A harness of loose cores, 4.5 mm across, runs through the middle of a robot's joint drive. Design the tube that guards it. The tube turns with the joint's output, and carries the output's angle to an encoder at the rear.

From the output bearing's front face:
- The bearing's inner ring has a 12 mm bore from 4 to 18 mm. In front of that is a step down to 10 mm.
- A rubber seal's lip runs on the tube between 33 and 37 mm. It turns with the motor, at up to 3,600 rpm, and keeps grease in.
- The motor shaft, bore 13 mm, surrounds the tube from 36 to 99 mm.
- An encoder ring, bore 12 mm, is bonded on from 99.6 to 105.5 mm, and runs in a ball bearing.

A circuit board starts at 106.5 mm. The soft bush in its hole, which grips the cores and doesn't turn with the tube, starts at 105.9 mm. Only the drag of encoder and seal loads the tube. Each arm has two: 800 a year.

The seal decides the material. Its lip passes at π × 0.012 × 60 = 2.3 m/s, so the tube needs a hard, smooth surface that doesn't rust: stainless steel 420, hardened and ground.

It starts as drawn tube and is turned from both ends. The bore is 10 mm, the same as the bearing's, so the cores meet no edge where the two join and have 5.5 mm of play to twist in. That leaves a 1 mm wall, ample for the drag it carries.

The front 12 mm are ground to Ø12.02 and pressed into the bearing's ring up to its step, which fixes the tube's place along the axis. No screw or flange is needed. The rest is Ø11.98, so that seal and encoder ring slide on easily, and it clears the motor shaft by 0.5 mm. Chamfers of 0.4 mm at both ends lead the press in and spare the seal's lip. It ends at 105.5 mm, 1 mm short of the board and 0.4 mm short of its bush.

The bore's rear edge has a radius of 0.3 mm, since a square one in hardened steel could nick the cores as they are threaded through. Between it and the chamfer, 0.29 mm of the end face stays flat.

The part in FreeCAD (millimetres):

```python
"""Cable tube 20. Hardened and ground: its front end is pressed into the output bearing, the shaft seal runs on it, and its rear end turns the output encoder."""

import FreeCAD as App
import Part
from FreeCAD import Vector

FIT = 0.02
LEAD = 0.4
TUBE_PRESS = 0.02
TUBE_D = 12
TUBE_BORE = 10
TUBE_START = 4
STATOR_SEAT = 11
END_TURN = 3.5
SHIELD_T = 7
BRAKE_H = 13
READER_H = 5
REAR_W = 4

bearing = 16  # height of the output bearing
cup = 29  # length of the flexspline
stack = 16

ring_back = bearing + cup
stator_z = ring_back + STATOR_SEAT
case_end = stator_z + stack + END_TURN + 1
brake_z = case_end + SHIELD_T
brake_back = brake_z + BRAKE_H
tube_end = brake_back + READER_H + REAR_W

seat, r, bore = (TUBE_D + TUBE_PRESS) / 2, (TUBE_D - FIT) / 2, TUBE_BORE / 2

points = [
    (bore, TUBE_START),
    (seat - LEAD, TUBE_START),
    (seat, TUBE_START + LEAD),
    (seat, bearing),
    (r, bearing),
    (r, tube_end - LEAD),
    (r - LEAD, tube_end),
    (bore, tube_end),
]
section = Part.Face(Part.makePolygon([Vector(x, 0, z) for x, z in points + points[:1]]))
tube = section.revolve(Vector(0, 0, 0), Vector(0, 0, 1), 360)

# the rounded edge spares the cores
rim = [
    e for e in tube.Edges
    if isinstance(e.Curve, Part.Circle)
    and abs(e.Curve.Center.z - tube_end) < 1e-4
    and abs(e.Curve.Radius - bore) < 1e-4
]
result = tube.makeFillet(0.3, rim)
Part.show(result)
```
